Two posts stand on the 3 mm sheet roof of a robot and carry about 40 kg, with the centre 100 mm behind them. Driving over rubble adds vertical shocks of 3 g. The sheet alone would dent and tear, so please back it from below.

Datum: midway between the posts. Each post covers 45 mm across the robot and 90 mm along it, centred 268 mm to either side. Its two M12 screws come up from inside, 22.5 mm before and behind that centre, and pull with up to 1.3 kN each.

Inside, the roof bends down into side walls at ±297 mm and a rear wall 52 mm behind the datum, all with an inner radius of 4 mm. The space is dry but not sealed. Five a year.

The screws' pull has to reach the sheet over an area at least as large as the posts' feet. One plate across the whole width does that for both posts and ties them together, so the roof can't fold between them.

It is 581 × 90 mm, which ends flush with the outer faces of the posts. That keeps it on the flat of the roof: the bends begin at 293 mm to the sides and the plate stops at 290.5. To the rear it stops at 45 mm, where the flat reaches 48.

I take 6 mm aluminium 5052, twice the roof's thickness. Together they clamp as 9 mm under each screw head. Four holes of 13.5 mm leave play to line up the posts, and the corners are rounded to 5 mm. It is cut by laser and anodised; nothing on it needs machining.

The model, in build123d:

```python
"""Stand bearer. The point midway between the posts lies at x = 0, y = 562; y runs to the rear, and the top at z = 6 lies against the roof."""

from build123d import *

CLEAR = {3: 3.4, 4: 4.5, 5: 5.5, 6: 6.6, 8: 9.0, 10: 11.0, 12: 13.5}
STAND_X = 268
STAND_Y = 562
PROFILE = (45, 90)
BEARER_T = 6
UNDER = (Align.CENTER, Align.CENTER, Align.MAX)
SIDES = (1, -1)


def level(z):
    return Plane.XY.offset(z)


def corners(w, h, at=(0, 0)):
    return [(at[0] + i * w / 2, at[1] + j * h / 2) for i, j in ((-1, -1), (1, -1), (1, 1), (-1, 1))]


def outline(points, plane=Plane.XY, r=0):
    area = sum(a[0] * b[1] - b[0] * a[1] for a, b in zip(points, [*points[1:], points[0]]))
    with BuildSketch(plane) as sketch:
        Polygon(*(points if area > 0 else points[::-1]), align=None)
        if r:
            fillet(sketch.vertices(), r)
    return sketch.sketch


def holes(plane, points, d, depth):
    with Locations(plane), Locations(*points):
        Cylinder(d / 2, depth, align=UNDER, mode=Mode.SUBTRACT)


def stand_bolts():
    return [(s * STAND_X, STAND_Y + j * PROFILE[0] / 2) for s in SIDES for j in SIDES]


with BuildPart() as bearer:
    extrude(outline(corners(2 * STAND_X + PROFILE[0], PROFILE[1], (0, STAND_Y)), r=5), BEARER_T)
    holes(level(BEARER_T), stand_bolts(), CLEAR[12], BEARER_T)

result = bearer.part
```
